Every year we build 1,650 of these small worm drives for robot finger joints, and each needs a housing.

The output axis is x, through the origin. The worm's axis is parallel to z at y = -7.5. The wheel is 10.8 mm across with a hub 6.1 mm long, and comes in from +y. Its shaft runs in 9 mm bearings or bushes with 10.2 mm flanges, which lie on side faces 11 mm apart. The worm is 6.5 mm across, between 6 mm thrust bearings that end at z = ±5.7. A 4.48 mm bush guides its top. Below, an M7.5 × 0.5 bush closes the bore, and the gear motor's 7.49 mm nose enters up to z = -7.4.

Links or frames are screwed to the sides with M1.6 on the worm's axis line, at z = 2.1, -2.1, -4.9 or, on the +x side only, -8.7, and keyed by tongues 1.15 wide and 0.7 high at y = -9.6. A circuit board is screwed on at z = -8.2, against a face at y = -0.5. Keep the upper front corner within 13.5 mm of the output axis, for the next segment's swing.

The worm's thrust reaches 340 N either way.

Two crossing axes 7.5 mm apart must keep their distance under 340 N, in a body only 11 mm wide. I mill it from 7075 in one piece: both sides first, then the worm's bore.

The worm's bore is 7.02 mm and stops at z = 5.7 against a lip, which takes the upward thrust; the guide bush is bonded in a 4.5 mm hole there. Downward thrust goes into the M7.5 thread. Beside the bore 2 mm of wall remains, enough for short M1.6 screws that don't touch the worm.

Two cheeks 6.2 mm apart take the wheel. Their seats are 8.994 mm, a light press for the bearings.

The upper front corner is cut to an arc of 12.9 mm about the output axis, 0.6 mm inside the limit for the next segment's swing. Keyways 1.2 wide and 0.8 deep let the tongues take the torque. A 9 mm neck holds the motor's nose, and an M2 set screw from the side locks it.

The model, in FreeCAD:

```python
"""Joint housing."""

import math
import FreeCAD as App
import Part
from FreeCAD import Vector

WORM_OFFSET = 7.5
WORM_SHOULDER = 2.9
THRUST_BEARING = (3, 6, 2.8)  # F3-6M, grooved: bore, outside, height
WORM_SEAT = WORM_SHOULDER + THRUST_BEARING[2]
WORM_BORE = 7
FOOT_BUSH = 1.5  # length of its bore
BUSH_THREAD = (7.5, 0.5, 1.4)  # M7.5 x 0.5, by which the foot bush takes the worm's thrust and sets its end play: diameter, pitch, length
FOOT_END = WORM_SEAT + FOOT_BUSH
TAPPED_END = WORM_SEAT - 0.9  # the tap runs past the seated bush's thread
NOSE_D = BUSH_THREAD[0]
PILOT_END = FOOT_END + 0.1
OUTPUT_BEARING = (5, 9, 3)  # MF95: bore, outside, width
BEARING_FLANGE = (10.2, 0.6)
SLIP = 0.02  # widens the worm's bore and the nose's, so that foot bush and motor slide in
PRESS = 0.006  # interference of a flanged bearing in its N7 seat
CASE_HALF = 5.5
CASE_FRONT = 12
CASE_TOP = 7
CASE_BOTTOM = 10.5
CASE_BEVEL = 1
CORNER_R = 12.9  # the case's upper front corner lies within this about the output axis, so that the next module swings over it
CHEEK_R = 5.5
CHEEK_GAP = CASE_HALF + BEARING_FLANGE[1] - OUTPUT_BEARING[2]  # half the room between the cheeks
WHEEL_ROOM_R = 5.6
LIP_RELIEF = (1.5, 7.6, 3.75)  # y, z and radius of the cut that opens the wheel room upward
LIP_HOLE_D = 4.5  # takes the top bush
NECK_D = 9
NECK_END = 12.5
SIDE_HOLES = (-2.1, 2.1)  # M1.6 in both sides, along the worm
LINK_SCREW_Z = -4.9  # a third, for a link
KEYWAY = (9.6, 1.2, 0.8)  # in both sides, along the worm: distance from the output axis, width, depth
SET_SCREW_Z = -8.7  # in the -X side
FRAME_SCREWS = (SIDE_HOLES[0], SET_SCREW_Z)  # in the +X side, for a frame
BOARD_Y = -0.5
BOARD_SCREW_Z = -8.2
LEAD_IN = 0.3
EDGE_BREAK = 0.2
SMALL = 1.6  # thread of the module's screws


def rod(d, start, end):
    way = Vector(*end) - Vector(*start)
    return Part.makeCylinder(d / 2, way.Length, Vector(*start), way)


def funnel(d, mouth, way, size=LEAD_IN):
    """The chamfer at the mouth of a hole that runs along way."""
    return Part.makeCone(d / 2 + size, d / 2, size, Vector(*mouth), Vector(*way))


def case_side():
    """The gear case seen along its output shaft."""
    cheek = [Vector(0, CHEEK_R * math.cos(math.radians(a)), CHEEK_R * math.sin(math.radians(a))) for a in (-90, -11, 68)]
    top = Vector(0, -math.sqrt(CORNER_R ** 2 - CASE_TOP ** 2), CASE_TOP)
    front = Vector(0, -CASE_FRONT, math.sqrt(CORNER_R ** 2 - CASE_FRONT ** 2))
    middle = (top + front).normalize() * CORNER_R
    edges = [Part.Arc(*cheek).toShape()]
    edges += Part.makePolygon([cheek[2], Vector(0, -1.5, CASE_TOP), top]).Edges
    edges.append(Part.Arc(top, middle, front).toShape())
    edges += Part.makePolygon([
        front,
        Vector(0, -CASE_FRONT, -CASE_BOTTOM),
        Vector(0, BOARD_Y, -CASE_BOTTOM),
        Vector(0, BOARD_Y, -CHEEK_R),
        cheek[0],
    ]).Edges
    return Part.Face(Part.Wire(edges))


def gear_case(side):
    """A block with that outline, bored for worm, wheel, bearings and motor."""
    y = -WORM_OFFSET
    case = side.translated(Vector(-CASE_HALF, 0, 0)).extrude(Vector(2 * CASE_HALF, 0, 0))
    for s in (1, -1):  # bevels on the front's upright edges
        corners = [
            Vector(s * (CASE_HALF - 2 * CASE_BEVEL), -CASE_FRONT - CASE_BEVEL, -NECK_END),
            Vector(s * (CASE_HALF + CASE_BEVEL), -CASE_FRONT - CASE_BEVEL, -NECK_END),
            Vector(s * (CASE_HALF + CASE_BEVEL), 2 * CASE_BEVEL - CASE_FRONT, -NECK_END),
        ]
        bevel = Part.Face(Part.makePolygon(corners + corners[:1]))
        case = case.cut(bevel.extrude(Vector(0, 0, 2 * NECK_END)))
    case = case.fuse(rod(NECK_D, (0, y, -CASE_BOTTOM), (0, y, -NECK_END))).removeSplitter()
    for d, end in ((WORM_BORE + SLIP, WORM_SEAT), (BUSH_THREAD[0], -TAPPED_END), (NOSE_D + SLIP, -PILOT_END)):  # for the worm, its foot bush and the motor's nose
        case = case.cut(rod(d, (0, y, end), (0, y, -NECK_END)))
    case = case.cut(funnel(NOSE_D + SLIP, (0, y, -NECK_END), (0, 0, 1)))
    case = case.cut(rod(LIP_HOLE_D, (0, y, 0), (0, y, CASE_TOP)))
    # room for the wheel
    case = case.cut(rod(2 * WHEEL_ROOM_R, (-CHEEK_GAP, 0, 0), (CHEEK_GAP, 0, 0)))
    case = case.cut(rod(2 * LIP_RELIEF[2], (-CHEEK_GAP, *LIP_RELIEF[:2]), (CHEEK_GAP, *LIP_RELIEF[:2])))
    case = case.cut(rod(OUTPUT_BEARING[1] - PRESS, (-CASE_HALF, 0, 0), (CASE_HALF, 0, 0)))
    for s in (1, -1):
        case = case.cut(funnel(OUTPUT_BEARING[1] - PRESS, (s * CASE_HALF, 0, 0), (-s, 0, 0), EDGE_BREAK))
    case = case.cut(rod(2, (0, y, SET_SCREW_Z), (-CASE_HALF, y, SET_SCREW_Z)))  # M2
    case = case.cut(rod(SMALL, (0, y, BOARD_SCREW_Z), (0, BOARD_Y, BOARD_SCREW_Z)))
    return case


housing = gear_case(case_side())
for z in (LINK_SCREW_Z, *SIDE_HOLES):
    housing = housing.cut(rod(SMALL, (-CASE_HALF, -WORM_OFFSET, z), (CASE_HALF, -WORM_OFFSET, z)))
housing = housing.cut(rod(SMALL, (0, -WORM_OFFSET, FRAME_SCREWS[1]), (CASE_HALF, -WORM_OFFSET, FRAME_SCREWS[1])))
for s in (1, -1):  # keyways
    corner = Vector(s * CASE_HALF - KEYWAY[2], -KEYWAY[0] - KEYWAY[1] / 2, -CASE_BOTTOM)
    housing = housing.cut(Part.makeBox(2 * KEYWAY[2], KEYWAY[1], 2 * CASE_BOTTOM, corner))

result = housing.removeSplitter()
Part.show(result)
```
